Inside a servo motor's rear cap, this part holds the encoder's lamp and circuit board around a spinning glass disc. Heights are from the bracket's flat pad, angles about the shaft. The pad has a 15 mm pilot, 1.3 high, M2 threads at radius 16.3 at 45° and 225°, and a 2.2 mm hole, 2 deep, at the same radius at 135°. The lamp, 4.8 across and 3.5 high, shines rearward at radius 11 at 90°, its leads going outward. The disc is 27 across and runs from 6.6 to 7.6. The 1.6 mm board's underside lies at 9.2 on chosen shims, nominally 0.5 thick, with 2.2 × 6.5 tapping screws at radius 17.3 at 0°, 180° and 270°. The cap is 46 mm wide inside, with rounded walls of 5.8 mm radius about (±18.4, ±18.4). It gets hot, up to about 100 °C. We build 30,000 motors a year, with one in each.

Posts, lamp cup and locating peg in one piece make this a moulding. Glass-filled PBT keeps its shape in the heat, and tapping screws hold in it.

The plate is 1.6 mm thick and 41 mm across, with four scallops of 7.2 mm radius that stay over 1 mm off the cap's inner walls. A 15.2 mm hole fits over the pilot, and a 2 mm peg clocks the part.

Three posts rise to 8.7 mm, so a 0.5 mm shim brings the board to 9.2 and other shims can correct it either way. They are 4.6 mm across at the top and pass the disc's rim with 1.5 mm to spare. The screws bite 4.4 mm into holes that run right through.

The lamp sits in a 5 mm cup, 2 mm high, with a slot for its leads. Its top ends 1.5 mm under the disc.

The model, in FreeCAD:

```python
"""Encoder base."""

import math

import FreeCAD as App
import Part
from FreeCAD import Vector

LEAD_IN = 0.3
CLEARANCE_HOLE = {2: 2.4, 2.5: 2.9, 3: 3.4}
FLANGE_L = 11
HOUSING_AT, HOUSING_L = FLANGE_L, 80
BRACKET_AT = HOUSING_AT + HOUSING_L
PAD_TOP = 6
BASE_PILOT_D = 15
CAP_SCREW_XY = 18.4
CAP_SCREW_SPOTS = [(sx * CAP_SCREW_XY, sy * CAP_SCREW_XY) for sx in (1, -1) for sy in (1, -1)]
DISC_AT = 103.6
DISC_T = 1
TRACK_R = 11
BASE_AT = BRACKET_AT + PAD_TOP
ENCODER_D, ENCODER_SCALLOP_R, BASE_T = 41, 7.2, 1.6
BASE_SCREW_R, BASE_SCREW_ANGLES = 16.3, (45, 225)
BASE_PEG_ANGLE, BASE_PEG_D, BASE_PEG_L = 135, 2, 1.5    # clocks the base on the bracket
POST_R, POST_D, POST_HOLE, POST_ANGLES = 17.3, 4.6, 1.75, (0, 180, 270)
LAMP_D = 4.8
CUP_WALL = 1.1
CUP_H = 2
CUP_SLOT = 2.6
SENSOR_T = 0.9
MASK_T = 0.5
MASK_GAP = 0.2              # set within 0.03 by the shims; it opens by 0.07 when the motor is hot
SHIM_T = 0.5
ENCODER_BOARD_AT = DISC_AT + DISC_T + MASK_GAP + MASK_T + SENSOR_T
MOULDED_PLAY = 0.2


def polar(r, angle, z=0):
    return Vector(r * math.cos(math.radians(angle)), r * math.sin(math.radians(angle)), z)


def disc(r, centre):
    return Part.Face(Part.Wire(Part.makeCircle(r, centre)))


def encoder_outline():
    """A round with scallops that clear the cap's screw grooves."""
    scallops = [disc(ENCODER_SCALLOP_R, Vector(x, y, 0)) for x, y in CAP_SCREW_SPOTS]
    return disc(ENCODER_D / 2, Vector(0, 0, 0)).cut(scallops).Faces[0]


post_top = ENCODER_BOARD_AT - SHIM_T - BASE_AT
post_h = post_top - BASE_T
post_r = POST_D / 2 + 0.1
posts = [
    Part.makeCone(post_r, post_r - post_h * math.tan(math.radians(0.8)), post_h, polar(POST_R, a, BASE_T))
    for a in POST_ANGLES
]
base = encoder_outline().extrude(Vector(0, 0, BASE_T)).multiFuse(posts).removeSplitter()
post_feet = [e for e in base.Edges if e.isClosed() and abs(e.CenterOfMass.z - BASE_T) < 1e-4]
base = base.makeFillet(0.5, post_feet)

hole_r = POST_HOLE / 2
base = base.cut([
    Part.makeCone(hole_r - post_top * math.tan(math.radians(0.5)), hole_r, post_top, polar(POST_R, a))
    for a in POST_ANGLES
])

# Cup for the lamp, with a slot for its leads
cup_at = Vector(0, TRACK_R, BASE_T)
cup = Part.makeCylinder(LAMP_D / 2 + CUP_WALL, CUP_H, cup_at)
cup = cup.cut([
    Part.makeCylinder((LAMP_D + MOULDED_PLAY) / 2, CUP_H, cup_at),
    Part.makeBox(CUP_SLOT, LAMP_D, CUP_H, cup_at - Vector(CUP_SLOT / 2, 0, 0)),
])
base = base.fuse(cup)

holes = [Part.makeCylinder((BASE_PILOT_D + MOULDED_PLAY) / 2, post_top + 2, Vector(0, 0, -1))]
for a in BASE_SCREW_ANGLES:
    holes.append(Part.makeCylinder(CLEARANCE_HOLE[2] / 2, post_top + 2, polar(BASE_SCREW_R, a, -1)))
base = base.cut(holes)

peg = Part.makeCylinder(BASE_PEG_D / 2, BASE_PEG_L, polar(BASE_SCREW_R, BASE_PEG_ANGLE, -BASE_PEG_L))
peg = peg.makeChamfer(LEAD_IN, [e for e in peg.Edges if abs(e.CenterOfMass.z + BASE_PEG_L) < 1e-4])

result = base.fuse(peg).removeSplitter()
Part.show(result)
```
